- Joins a bought castor to the upright threaded stem that carries one corner of a welding table.
- Datum: the castor's swivel axis and the flat top of its flange.
- Castor flange: 73 mm square with R6 corners, 4 mm thick, four 6.6 mm holes on a 58 mm square.
- Fasteners: M6 x 18 socket screws from above, with self-locking nuts up to 8 mm high under the flange.
- Stem: a hexagonal collar, 24 mm across flats, stands on the upper face. A spigot 17.6 mm across and 2 mm long points down from it. A spanner works on the collar, so its flats must stay free of weld.
- The lower face must lie flat on the flange.
- Loads: 6.3 kN down; 83 Nm of bending when the wheel is knocked.
- Stem and plate are hardened and tempered together.
- 1200 a year.

The castor sets the outline: 73 mm square, R6 corners, four 6.6 mm holes on a 58 mm square. Thickness and the joint to the stem are left to choose.

At 6 mm thick, plate, flange and nut add up to 18 mm at most, so an 18 mm screw reaches right through the nut's locking collar. The 83 Nm puts about 1.4 kN on a pair of screws 58 mm apart, or 0.7 kN on each.

A central 18 mm hole takes the stem's spigot with 0.2 mm of play all round. The spigot fills only 2 mm of the depth. The other 4 mm is filled with weld from below and dressed flush, so the flange lies flat and no bead gets in the spanner's way.

S355 welds well and can go through the stem's heat treatment. The plate is laser-cut, with clearance holes only.

CAD program (build123d, mm):

```python
"""Adapter plate."""

from build123d import *

FLANGE = 73
FLANGE_R = 6
FLANGE_PITCH = 58
M6_CLEAR = 6.6
ADAPTER_T = 6
SPIGOT_HOLE = 18


def flange_sketch():
    with BuildSketch() as flange:
        RectangleRounded(FLANGE, FLANGE, FLANGE_R)
        with GridLocations(FLANGE_PITCH, FLANGE_PITCH, 2, 2):
            Circle(M6_CLEAR / 2, mode=Mode.SUBTRACT)
    return flange.sketch


with BuildPart() as plate:
    extrude(flange_sketch(), ADAPTER_T)
    Hole(SPIGOT_HOLE / 2)

result = plate.part
```
